One soft piece at a quadcopter's tail is to hold the battery plug, two video antennas and a positioning module (18 x 18 x 8). 500 a year, outdoors.

Datum: midway between the two rear standoffs, at the top plate's underside; x forward, z up, in mm.
- Standoffs: 5 round, at y = ±14.5, down to the deck at z = -23. Round each foot lies a ring, 9 wide and 2.5 thick.
- Top plate: 2 thick, with a notch 17.6 wide, open to the rear from x = 17.
- Plug: XT60 facing up at x = 8, top at z = 0. Its body is 15.8 x 8.2 and 16 deep, with ears 27 x 8.2 x 4. Plugging in pushes with 100 N.
- Antennas: 10 g and 150 long, on 1/4-36 sockets with 8 hexagons. They lean back 42° and spread 25° to each side.

Leads pass forward along the deck between the standoffs.

The plug's 100 N decides the structure. Its ears sit in a 4 mm deep seat, and below each end a leg runs to the deck, stepping over the ring at the standoff's foot. The legs stand 20.4 mm apart, which leaves the way for the leads.

The piece is moulded in TPU, which bends in a crash and grips without screws. Sleeves with 4.8 mm bores stretch over the 5 mm standoffs. They are 0.2 mm longer than their room, so the top plate squeezes them tight.

Behind the plate, a roof-shaped head has two faces square to the antennas. Each socket clamps a 2.5 mm wall. A hexagonal collar under it, 2.5 mm deep and slightly tight, keeps the socket from turning as the antenna is screwed on.

The module presses into a 17.8 mm pocket on a drooping shelf, under two small lips.

So many directions would need a costly tool with slides. For 500 a year I use loose cores that are drawn out by hand.

CAD program (FreeCAD, mm):

```python
"""Tail mount. Its sleeves are stretched over the rear standoffs. It carries both antennas, the battery plug and a positioning module."""

import math
import FreeCAD as App
import Part
from FreeCAD import Vector

PLAY, GRIP = 0.2, 0.1  # a side: where TPU passes a piece, and how far it is stretched where it holds one
LEAD_IN = 0.4
STANDOFF_H = 23
TOP_T = 2
REAR_POST = (-93, 14.5)
STANDOFF_D = 5
TOP_OUTLINE = [(126.5, 2.5, 5), (131.3, 10.7, 2.5), (127.7, 18.6, 3.5), (102, 16.5, 100), (86, 18.8, 60), (69, 22.8, 30), (26, 19, 200), (-6.5, 22, 10),
               (-19, 15, 20), (-97.3, 19, 4), (-97.3, 11, 3), (-90, 8.8, 8), (-79, 8.8, 3), (-76, 0, 7)]
SLEEVE_D, SLEEVE_WINDOW = 8.6, (-0.7, -10.6, 7.6)  # back, middle height, height
TAIL_W, TAIL_WALL = 32, 2
TAIL_INNER = REAR_POST[1] - SLEEVE_D / 2  # half the room between its sides
HEAD_AT, HEAD_LEAN, HEAD_FRONT, HEAD_BACK, HEAD_DEPTH, HEAD_FLAT, HEAD_WALL = (-18.5, 0, 4.8), 42, 7.5, -6.7, 12, 6, 2.5
SOCKET_Y, SOCKET_SPREAD = 11.5, 25
SMA_HOLE = 6.5
SMA_AF = 8
COLLAR_H = 2.5  # a hexagon collar under each socket keeps the bulkhead from turning
LOOP_T = 2.5
TAIL_H = STANDOFF_H - LOOP_T + 2 * GRIP  # the top plate squeezes it onto the rings at the standoffs' feet
TAIL_SIDE = [(0, 0, 0), (-4.8, 0, 0), (-9, 2, 0), (-15.4, -8.5, 0), (-13.5, -15.5, 0), (-7, -TAIL_H, 2), (0, -TAIL_H, 0)]
TAIL_BACK = [(-15.4, -8.5), (-13.5, -15.5), (-10.5, -17.8), (-9.5, -16.8), (-11.7, -14.4), (-14.2, -7.1)]
TAIL_SLOT = ((-15.5, -2.6), (-10, -8.3), 1.6)  # for a cable tie
LEDGE = (-6.5, 1.5, 1.8)  # back, front, top
LEAD_HOLE_X, LEAD_HOLE_D = 7, 18
SEAT_WALL, SEAT_H = 1.8, 6.5  # round and under the battery plug's ears; each end of this seat stands on the deck
SHELF_AT, SHELF_DROOP, SHELF_SIZE, SHELF_NOSE_R = (-53.5, 0, -12.8), 21, (37.5, 22.4, 11), 1.5
GPS_W, GPS_H, GPS_LIP = 18, 8, (10, 0.8, 1)  # 18 x 18 x 8 positioning module; length, overhang and height of the two lips over it
GPS_LEAD_ROOM, GPS_LEAD_WAY = 8, (4, 6)  # ahead of the module, and the way through wall and floor for its plug
LOOP_W = 9
XT60_X = -85
XT60_SIZE = (8.2, 15.8, 16)
XT60_EARS = 27
XT60_EAR_T = 4
XZ = App.Placement(Vector(0, 0, 0), App.Rotation(Vector(1, 0, 0), 90))  # normal -y
YZ = App.Placement(Vector(0, 0, 0), App.Rotation(Vector(1, 1, 1), 120))  # normal +x


def rounded(points):
    """The face inside an outline, each corner rounded by its radius."""
    corners = [Vector(p[0], p[1], 0) for p in points]
    bends = []
    for i, (corner, point) in enumerate(zip(corners, points)):
        if len(point) > 2 and point[2]:
            radius = point[2]
            to_last = (corners[i - 1] - corner).normalize()
            to_next = (corners[(i + 1) % len(corners)] - corner).normalize()
            half = to_last.getAngle(to_next) / 2
            inward = (to_last + to_next).normalize()
            reach = radius / math.tan(half)
            bends.append((corner + to_last * reach, corner + inward * (radius / math.sin(half) - radius), corner + to_next * reach))
        else:
            bends.append((corner,))
    edges = []
    for last, bend in zip(bends[-1:] + bends[:-1], bends):
        edges.append(Part.LineSegment(last[-1], bend[0]).toShape())
        if len(bend) == 3:
            edges.append(Part.Arc(*bend).toShape())
    return Part.Face(Part.Wire(edges))


def slot(start, end, width):
    """The outline of a slot between the centres of its round ends."""
    along = (end - start).normalize()
    tip = along * (width / 2)
    side = Vector(-tip.y, tip.x, 0)
    return Part.Wire([
        Part.LineSegment(start - side, end - side).toShape(),
        Part.Arc(end - side, end + tip, end + side).toShape(),
        Part.LineSegment(end + side, start + side).toShape(),
        Part.Arc(start + side, start - tip, start - side).toShape(),
    ])


def prism(face, start, end, place):
    """A face in XY, extruded from one height to another and then placed."""
    solid = face.translated(Vector(0, 0, start)).extrude(Vector(0, 0, end - start))
    return solid.transformed(place.toMatrix())


def hanging_box(length, width, height, x=0, z=0):
    """A box centred on x and on the middle plane, with its top at z."""
    return Part.makeBox(length, width, height, Vector(x - length / 2, -width / 2, z - height))


def mirrored(points):
    return [(p[0], -p[1], *p[2:]) for p in points]


def both_sides(half):
    return half + mirrored([p for p in reversed(half) if p[1]])


def pairs(*points):
    """Each point on the left, and its twin on the right."""
    return [(x, side * y) for x, y in points for side in (1, -1)]


HEAD = App.Placement(Vector(*HEAD_AT), App.Rotation(Vector(0, 1, 0), -HEAD_LEAN))
SHELF = App.Placement(Vector(*SHELF_AT), App.Rotation(Vector(0, 1, 0), -SHELF_DROOP))
SOCKETS = [HEAD * App.Placement(Vector(0, side * SOCKET_Y, 0), App.Rotation(Vector(1, 0, 0), -side * SOCKET_SPREAD)) for side in (1, -1)]


def head_prism(half_width, drop, depth, back, front, radius=0):
    """The antenna head or its room: a roof whose slopes stand square to the antennas."""
    slope = math.tan(math.radians(SOCKET_SPREAD))
    half = [((SOCKET_Y - HEAD_FLAT) * slope - drop, HEAD_FLAT, radius), ((SOCKET_Y - half_width) * slope - drop, half_width, radius), (-depth, half_width, 0)]
    return prism(rounded([(y, z, r) for z, y, r in both_sides(half)]), back, front, HEAD * YZ)


def head_room(depth):
    return head_prism(TAIL_INNER, (HEAD_WALL + COLLAR_H) / math.cos(math.radians(SOCKET_SPREAD)), depth, HEAD_BACK + TAIL_WALL, HEAD_FRONT - TAIL_WALL)


posts, plug_x, bore = pairs((0, REAR_POST[1])), XT60_X - REAR_POST[0], STANDOFF_D / 2 - GRIP
head, room = head_prism(TAIL_W / 2, 0, HEAD_DEPTH, HEAD_BACK, HEAD_FRONT, 1.5), head_room(2 * HEAD_DEPTH)
top_plate = rounded(both_sides(TOP_OUTLINE)).makeOffset2D(PLAY).translated(Vector(-REAR_POST[0], 0, 0))
(back, front, high), (shelf_l, shelf_w, shelf_h), (lip_l, lip_w, lip_h) = LEDGE, SHELF_SIZE, GPS_LIP
pocket_w, pocket_h, lead_x = GPS_W - 2 * GRIP, GPS_H + lip_h, shelf_w + GPS_LEAD_ROOM / 2
seat_l, seat_w = XT60_EARS + 2 * SEAT_WALL, XT60_SIZE[0] + 2 * SEAT_WALL

pieces = []
for y in (-TAIL_W / 2, TAIL_INNER):
    pieces.append(prism(rounded(TAIL_SIDE), y, y + TAIL_W / 2 - TAIL_INNER, XZ))
pieces.append(prism(rounded(TAIL_BACK), -TAIL_INNER, TAIL_INNER, XZ))
for x, y in posts:
    pieces.append(Part.makeCylinder(SLEEVE_D / 2, TAIL_H, Vector(x, y, -TAIL_H)))

# Shelf for the positioning module
pieces.append(prism(rounded([(0, 0, SHELF_NOSE_R), (shelf_l, 0), (shelf_l, -shelf_h), (0, -shelf_h)]), -shelf_w / 2, shelf_w / 2, SHELF * XZ))
part = head.multiFuse(pieces).removeSplitter()
for pocket in (
    hanging_box(pocket_w, pocket_w, pocket_h, shelf_w / 2),
    hanging_box(GPS_LEAD_ROOM, pocket_w, pocket_h, lead_x),
    hanging_box(*GPS_LEAD_WAY, shelf_h + 1, lead_x),
    hanging_box(*GPS_LEAD_WAY, pocket_h, shelf_w - TAIL_WALL / 2),
):
    part = part.cut(pocket.transformed(SHELF.toMatrix()))
part = part.removeSplitter()
lip = [(0, pocket_w / 2), (LEAD_IN - lip_h, pocket_w / 2 - lip_w), (-lip_h, pocket_w / 2 - lip_w), (-lip_h, pocket_w / 2)]
pieces = []
for section in (lip, mirrored(lip)):
    pieces.append(prism(rounded([(y, z) for z, y in section]), (shelf_w - lip_l) / 2, (shelf_w + lip_l) / 2, SHELF * YZ))

# Ledge in the top plate's notch, and the battery plug's seat
ledge_y = REAR_POST[1] - STANDOFF_D / 2
pieces.append(prism(rounded([(back, high), (front, high), (front, 0), (plug_x, 0), (plug_x, -SEAT_H), (back, -SEAT_H)]), -ledge_y, ledge_y, XZ))
seat_front = plug_x + seat_w / 2
seat = rounded([(0, -seat_l / 2), (seat_front, -seat_l / 2, seat_w / 2), (seat_front, seat_l / 2, seat_w / 2), (0, seat_l / 2)])
seat = seat.extrude(Vector(0, 0, -STANDOFF_H))
# A leg under each ear takes the push of plugging in to the deck; it is tied to its sleeve, and steps over the ring at the standoff's foot
seat = seat.cut(Part.makeBox(2 * plug_x, 2 * TAIL_INNER, STANDOFF_H - SEAT_H, Vector(0, -TAIL_INNER, -STANDOFF_H)))
pieces.append(seat)
part = part.multiFuse(pieces).removeSplitter()

cuts = [
    hanging_box(LOOP_W + 2 * (PLAY + LEAD_IN), TAIL_W, LOOP_T, z=-TAIL_H),
    room,
    top_plate.extrude(Vector(0, 0, TOP_T + PLAY)),
]
ear_y, ear_w = (XT60_EARS - XT60_SIZE[0]) / 2, XT60_SIZE[0] - 2 * GRIP
ears = slot(Vector(plug_x, -ear_y, -XT60_EAR_T), Vector(plug_x, ear_y, -XT60_EAR_T), ear_w)
cuts.append(Part.Face(ears).extrude(Vector(0, 0, XT60_EAR_T)))
cuts.append(Part.makeLoft([
    slot(Vector(plug_x, -ear_y, -LEAD_IN), Vector(plug_x, ear_y, -LEAD_IN), ear_w),
    slot(Vector(plug_x, -ear_y, 0), Vector(plug_x, ear_y, 0), ear_w + 2 * LEAD_IN),
], True, True))
# open in front, for the leads
cuts.append(Part.makeBox(2 * XT60_SIZE[0], XT60_SIZE[1], SEAT_H, Vector(plug_x - XT60_SIZE[0] / 2 + GRIP, -XT60_SIZE[1] / 2, -SEAT_H)))
cuts.append(Part.makeCylinder(LEAD_HOLE_D / 2, 2 * TOP_T, Vector(LEAD_HOLE_X, 0, -TOP_T)))

# Sleeves, tie slots and antenna sockets
for x, y in posts:
    cuts.append(Part.makeCylinder(bore, TAIL_H + TOP_T, Vector(x, y, -TAIL_H)))
    cuts.append(Part.makeCone(bore + LEAD_IN, bore, LEAD_IN, Vector(x, y, -TAIL_H)))
window_back, window_z, window_h = SLEEVE_WINDOW
window = [(window_back + x, window_z + z, 2.5) for x, z in ((0, -window_h / 2), (SLEEVE_D, -window_h / 2), (SLEEVE_D, window_h / 2), (0, window_h / 2))]
cuts.append(prism(rounded(window), -TAIL_W, TAIL_W, XZ))
tie_slot = Part.Face(slot(Vector(*TAIL_SLOT[0], 0), Vector(*TAIL_SLOT[1], 0), TAIL_SLOT[2]))
for y in (-TAIL_W / 2, TAIL_INNER):
    cuts.append(prism(tie_slot, y, y + TAIL_W / 2 - TAIL_INNER, XZ))
hexagon_r = (SMA_AF / 2 - GRIP) / math.cos(math.radians(30))
hexagon = rounded([(hexagon_r * math.cos(math.radians(a)), hexagon_r * math.sin(math.radians(a))) for a in range(0, 360, 60)])
for socket in SOCKETS:
    cuts.append(Part.makeCylinder(SMA_HOLE / 2, 2 * HEAD_WALL, Vector(0, 0, -2 * HEAD_WALL)).transformed(socket.toMatrix()))
    cuts.append(prism(hexagon, -HEAD_WALL - HEAD_DEPTH, -HEAD_WALL, socket))
for piece in cuts:
    part = part.cut(piece)

result = part.removeSplitter()
Part.show(result)
```
